- Job: the chassis of an indoor delivery robot, 62 kg laden. It joins running gear, battery, upper frame and covers.
- Datum: robot's centre; x left, y rear. Underside 100 mm above the floor.
- Below: four castors at (±75, ±157), each with M5 holes 48 mm apart in a square; two hinge blocks at (±161, −132), M6 holes 24 mm apart along y; spring buffers with M6 studs at (±105, −34); five standoffs with M6 studs, which hold the covers' bottom rim, at (0, −224), (±188, −122) and (±205, 91).
- Above: eight posts, M6, at (±115, ±165) and (±128, ±42).
- Also above, screwed down from the top: battery, M5 at (±10, −180) and (±10, 50); board shelf, M5 at (±98, 80) and (±98, 152); motor driver, M4 at (±69, 88) and (±69, 148); contactor and main fuses, M4 at (±134, 95) and (±192, 95); parking latch, M4 at (110, 4) and (110, 42); small fuse, M3 at (113, 127) and (147, 127).
- Drive wheels 140 × 45 mm at x ±195. At full rise they reach y −73.5 at this height. They must come off sideways. Their carrier's ears rise past the plate at x ±145 to ±150.
- Covers: inside radius almost 242 mm; M5 lugs from below at (±147, ±169) and (±72, ±213), thickening from 8 mm outside each screw.
- Charging contacts: keep |x| < 45 free beyond y 208.
- Openings for cables at (±35, 52) and (0, −205), and for seven floor sensors at (±32, −218), (±190, −98), (0, 192) and (±178, 125), each with M3 screws 16 mm to its left and right. 2,000 a year.

Most of the base bolts to this piece, much of it from one side only, so the plate itself must hold the threads. Mild steel 6 mm thick gives an M5 screw seven turns and an M6 six, without nuts that nobody could reach later. It is laser cut, drilled and tapped in a jig, then zinc plated.

The outline is a disc of 238 mm radius, almost 4 mm inside the covers. Two wells open outward, so a wheel comes off without dropping the chassis. Their inner edge at x 143 clears the carrier's ears by 2 mm, and their half length of 76 leaves the risen tyre 2.5 mm.

The rim is cut back 8 mm outside each cover screw, where the lug thickens. A notch 90 mm wide frees the charging contacts. Hinge blocks and posts get 6.6 mm clearance holes, since their threads are in the bars. Three 20 mm holes take cables, and seven of 18 mm let sensors see the floor.

The model, in FreeCAD:

```python
"""Base plate."""

import math
import FreeCAD as App
import Part
from FreeCAD import Vector

LUG_W = 20
LUG_SEAT = 8
RIM_POST_R = 224
RIM_POST_STEP = 57
CLEAR = {3: 3.4, 4: 4.5, 5: 5.5, 6: 6.6}  # clearance holes, ISO 273 medium
GROMMET_HOLE = 20
PLATE_Z, PLATE_T, PLATE_R = 100, 6, 238
PLATE_NOTCH = (45, 208)  # half width and y of its inner edge, behind the charging contacts
POST_AT = (115, 165)
MID_POST_AT = (128, 42)
SKIRT_LUGS = [(-147, 169), (-72, 213), (72, 213), (147, 169)]  # their washers pass inside the bottom rim
WHEEL_WELL = (143, 76)  # inner edge and half length; open outward, so that a motor comes off in place
HINGE_Y = -132
HINGE_Z = 32
CRADLE_X = 150
CRADLE_EYE = 12
FLANGE_T = 1
HINGE_BLOCK, BLOCK_PITCH, HINGE_PLAY = (20, 40, PLATE_Z - HINGE_Z + CRADLE_EYE), 24, 0.2
BLOCK_X = CRADLE_X + FLANGE_T + HINGE_PLAY + HINGE_BLOCK[0] / 2
SPRING_AT = (105, -34)
LATCH_AT = (110, 23)
LATCH_EARS = 19
CASTOR_AT = (75, 157)
CASTOR_PITCH = 48
BATTERY = (74, -165, 35, 105)  # half width, front, rear, height
STRAP_SCREWS, BACKSTOP_SCREWS = ([(x, y) for x in (-10, 10)] for y in (BATTERY[1] - 15, BATTERY[2] + 15))
DRIVER_AT = (0, 118)
DRIVER_HOLES = (69, 30)
RELAY_AT = (163, 95)
FUSE_AT = (-163, 95)
RELAY_EARS = 29
SMALL_FUSE_AT = (130, 127)
SMALL_FUSE_EARS = 17
SHELF_SCREWS = [(x, y) for x in (-98, 98) for y in (80, 152)]
PLATE_LEADS = [(-35, 52), (35, 52), (0, -205)]
CLIFFS = {"front right cliff": (-32, -218), "front left cliff": (32, -218), "right cliff": (-190, -98), "left cliff": (190, -98), "rear cliff": (0, 192),
          "rear right cliff": (-178, 125), "rear left cliff": (178, 125)}  # one of them passes an edge before the middle of any wheel, either way, unless the robot runs within 8 degrees of parallel to the edge
CLIFF_EARS = 16
CLIFF_HOLE = 18


def polar(r, degrees):
    return Vector(r * math.cos(math.radians(degrees)), r * math.sin(math.radians(degrees)), 0)


RIM_ANGLES = [k * RIM_POST_STEP - 90 for k in range(-2, 3)]
RIM_POSTS = [(polar(RIM_POST_R, angle).x, polar(RIM_POST_R, angle).y) for angle in RIM_ANGLES]


def pair(x, y):
    return [(-x, y), (x, y)]


def four(x, y, at=(0, 0)):
    return [(at[0] + u, at[1] + v) for v in (-y, y) for u in (-x, x)]


def holes(d, points):
    """Cutters for round holes through the plate."""
    return [Part.makeCylinder(d / 2, PLATE_T + 2, Vector(x, y, PLATE_Z - 1)) for x, y in points]


def notches(width, length, r, points):
    """Cutters for rounded rectangles through the plate, centred on the points."""
    cutters = []
    for x, y in points:
        box = Part.makeBox(width, length, PLATE_T + 2, Vector(x - width / 2, y - length / 2, PLATE_Z - 1))
        upright = [e for e in box.Edges if e.BoundBox.ZLength > PLATE_T]
        cutters.append(box.makeFillet(r, upright))
    return cutters


def ears(at, reach):
    return [(at[0] - reach, at[1]), (at[0] + reach, at[1])]


SKIRT_SCREWS = {side: [(x, side * y) for x, y in SKIRT_LUGS] for side in (-1, 1)}
CLIFF_SCREWS = [hole for at in CLIFFS.values() for hole in ears(at, CLIFF_EARS)]
RELAY_SCREWS = ears(RELAY_AT, RELAY_EARS) + ears(FUSE_AT, RELAY_EARS)
SMALL_FUSE_SCREWS = ears(SMALL_FUSE_AT, SMALL_FUSE_EARS)
LATCH_SCREWS = [(LATCH_AT[0], LATCH_AT[1] + side * LATCH_EARS) for side in (-1, 1)]
BASE_POSTS = four(*POST_AT) + four(*MID_POST_AT)
BLOCK_SCREWS = four(BLOCK_X, BLOCK_PITCH / 2, (0, HINGE_Y))
CASTOR_SCREWS = [hole for at in four(*CASTOR_AT) for hole in four(CASTOR_PITCH / 2, CASTOR_PITCH / 2, at)]

inner, half = WHEEL_WELL
plate = Part.makeCylinder(PLATE_R, PLATE_T, Vector(0, 0, PLATE_Z))
cutters = notches(2 * (PLATE_R - inner), 2 * half, 8, pair(PLATE_R, 0))
cutters += notches(2 * PLATE_NOTCH[0], 2 * (PLATE_R - PLATE_NOTCH[1]), 8, [(0, PLATE_R)])
cutters += notches(1.8 * LUG_W, 2 * LUG_W, 3, [(x, side * (y + LUG_SEAT + LUG_W)) for x, y in SKIRT_LUGS for side in (-1, 1)])
cutters += holes(GROMMET_HOLE, PLATE_LEADS)
cutters += holes(CLIFF_HOLE, CLIFFS.values())
cutters += holes(CLEAR[6], BASE_POSTS + BLOCK_SCREWS)
cutters += holes(6, pair(*SPRING_AT) + RIM_POSTS)  # tapped M6
cutters += holes(5, SKIRT_SCREWS[-1] + SKIRT_SCREWS[1] + STRAP_SCREWS + BACKSTOP_SCREWS + SHELF_SCREWS + CASTOR_SCREWS)  # tapped M5
cutters += holes(4, four(*DRIVER_HOLES, DRIVER_AT) + RELAY_SCREWS + LATCH_SCREWS)  # tapped M4
cutters += holes(3, CLIFF_SCREWS + SMALL_FUSE_SCREWS)  # tapped M3

result = plate.cut(cutters)
Part.show(result)
```
